The battery tub under a delivery robot needs a plate to close its rear end. The charging block is mounted on this plate.

Datum: the tub's centre line and the underside of the deck above.
- The side walls, of 1.5 mm aluminium 5052, have their inner faces 81.5 mm either side. At the bottom each wall bends inward into a lip, between 198.5 and 200 mm down, that ends 60.5 mm from the centre. The bend's inner radius is 1.5 mm. At the top each wall bends outward into a flange that lies under the deck; the outer radius of this bend, on the tub's inside, is 3 mm.
- The joint to walls and lips must stay watertight. The plate meets the deck at the top and a gasketed bottom plate at 200 mm down.
- Charging block: 120 x 56 mm, its middle 73 mm down, held by M5 screws 48 mm either side. Its back has a pocket of 62 x 46 mm with 8 mm corners, in which two leads are fastened from inside the tub.
- The docking station presses on the block with up to 100 N.
- Splash and salt outside, dry inside.
- 200 a year.

A joint that has to stay watertight is best welded, so the plate is of the same sheet as the walls: 5052, 1.5 mm, laser cut flat and powder coated with the finished tub.

The outline follows the tub's section with a gap of 0.1 mm, so it drops in without filing and the weld still closes it. At the top the walls curve away into their flanges over the last 3 mm. Square corners would leave openings there that grow to 3.1 mm at the deck and let water in, so the plate's top corners flare out by 1.7 mm at 45 degrees. That leaves a slit of up to 0.4 mm for the weld to fill. The top ends of the seams are filed flush with the flanges before the tub is coated, so that it lies flat under the deck. Above the lips the plate is 162.8 mm wide, and 166.2 mm at the deck. A tongue 120.8 mm wide goes down between the lips to 200 mm, flush with their undersides, which gives the gasket one level face. The corners above the lips are cut off by 1.5 mm to clear the bends, which leaves up to 0.6 mm there for the weld to fill.

The window matches the block's pocket, 62 x 46 mm with 8 mm corners, so a hand inside the tub can reach the lead screws. The block covers it by 29 mm on either side and 5 mm above and below, enough for a bed of sealant. Two 5.5 mm holes take its screws. They lie 33.5 mm from the walls. The docking push comes through the block's back, whose ends lie 21.5 mm from the walls, so it has a short way to the welds.

CAD program (build123d, mm):

```python
"""Tub rear, drawn flat: x from the tub's centre line, y up from the ground. The deck's underside is at y = 298."""

import contextvars
import functools
from build123d import *

DECK_Z = 298
TUB_X = 83
TUB_Z = 98
TUB_T = 1.5
TUB_LIPS = (60.5, 110)
TUB_FLARE = 1.7  # the top corners reach out over the bends of the walls' flanges
DOCK_R = 8
DOCK_Z = 225
DOCK_SCREWS = 48
DOCK_POCKET = (62, 46, 26)


def shared(function):
    """Builds a shape once, apart from the builder that asks for it."""
    return functools.cache(functools.wraps(function)(lambda *sizes: contextvars.Context().run(function, *sizes)))


def grid(xs, ys):
    return [(x, y) for y in ys for x in xs]


def both(v):
    return (v, -v)


CLEAR = {3: 3.4, 4: 4.5, 5: 5.5, 6: 6.6}


def disc(d, x=0, y=0):
    return Face(Wire.make_circle(d / 2, Plane((x, y, 0))))


def pierce(d, points):
    """Takes round holes out of the sketch being built."""
    add([disc(d, x, y) for x, y in points], mode=Mode.SUBTRACT)


@shared
def tub_end_outline():
    x, lip, z = TUB_X - TUB_T - 0.1, TUB_LIPS[0] - 0.1, TUB_Z + TUB_T + 0.1
    half = [(lip, TUB_Z), (lip, z), (x - TUB_T, z), (x, z + TUB_T), (x, DECK_Z - TUB_FLARE), (x + TUB_FLARE, DECK_Z)]
    return Face(Wire.make_polygon(half + [(-u, v) for u, v in reversed(half)]))


with BuildPart() as end:
    with BuildSketch():
        add(tub_end_outline())
        with Locations((0, DOCK_Z)):
            RectangleRounded(*DOCK_POCKET[:2], DOCK_R, mode=Mode.SUBTRACT)
        pierce(CLEAR[5], grid(both(DOCK_SCREWS), [DOCK_Z]))
    extrude(amount=TUB_T)

result = end.part
```
